The small caster of a robot car has a plastic roller between two sheet-steel ears. This part joins them permanently and lets the roller spin.

- Ears: 1 mm thick, outer faces 16.4 mm apart, inner faces 14.4 mm apart.
- Holes on one line: 5.2 mm in one ear, 4.2 mm in the other.
- Roller: bore 5.2 mm, hub 14 mm long. It must keep its 0.4 mm of side play after assembly.
- Load: 3 N from the floor.
- The ears are soft and thin, so assembly must not squeeze them together.
- Dry indoor use, no maintenance.
- 50,000 a year.

The side play is the point to protect: any axle that pulls the ears together pinches the roller. This one is a shouldered rivet. Its 5 mm shank enters through the larger hole and stops with its shoulder against the inner face of the far ear. Only a 4 mm tenon goes through the smaller hole, so closing the rivet clamps that one ear against the shoulder.

The tenon's end is hollow, 3 mm inside, and is rolled outward to 6.2 mm. Rolling a 0.5 mm wall takes less force than upsetting a solid end: an estimated 3 kN at most, which is 3,000 / 19.6 = 153 MPa in the shank. The other end has a low domed head, 7.2 mm across, over the 5.2 mm hole.

C10C steel is soft enough for heading and rolling, and cold heading makes the steps without cutting. The 5 mm shank gives the roller 0.2 mm of running play. Zinc plating protects it indoors.

The part in CadQuery (millimetres):

```python
"""Roller axle. A semi-tubular shouldered rivet, as set: its hollow end is rolled back onto the fork's ear."""

import cadquery as cq

FORK_T = 1
FORK_W = 16.4
AXLE_TENON_D = 4
AXLE_D = 5
AXLE_HEAD_D = 7.2
DOME_H = 1.1
AXLE_HOLLOW_D, AXLE_ROLL_D = 3, 6.2  # the axle's hollow end rolls over with under 3 kN, 150 MPa in its shank


def dome(diameter, z, way):
    """The (r, z) corners of a rivet's low head, from the face that bears to the axis."""
    return [(diameter / 2, z), (diameter / 2, z + way * DOME_H * 0.4), (diameter / 3, z + way * DOME_H), (0, z + way * DOME_H)]


AXLE_SHANK = [*dome(AXLE_HEAD_D, -FORK_W / 2, -1)[::-1], (AXLE_D / 2, -FORK_W / 2), (AXLE_D / 2, FORK_W / 2 - FORK_T), (AXLE_TENON_D / 2, FORK_W / 2 - FORK_T), (AXLE_TENON_D / 2, FORK_W / 2)]
AXLE_HOLLOW = [(AXLE_HOLLOW_D / 2, FORK_W / 2), (AXLE_HOLLOW_D / 2, (FORK_W - FORK_T) / 2), (0, FORK_W / 2 - FORK_T)]

roll, wall = (AXLE_ROLL_D - AXLE_HOLLOW_D) / 4, (AXLE_TENON_D - AXLE_HOLLOW_D) / 2
roll_r = AXLE_ROLL_D / 2 - roll  # from the axis to the middle of the roll

axle = (
    cq.Workplane("XZ")
    .polyline(AXLE_SHANK)
    .threePointArc((roll_r, FORK_W / 2 + roll - wall), (AXLE_ROLL_D / 2 - wall, FORK_W / 2))
    .lineTo(AXLE_ROLL_D / 2, FORK_W / 2)
    .threePointArc((roll_r, FORK_W / 2 + roll), AXLE_HOLLOW[0])
    .polyline(AXLE_HOLLOW[1:], includeCurrent=True)
    .close()
    .revolve(360, (0, 0, 0), (0, 1, 0))
)

result = axle
```
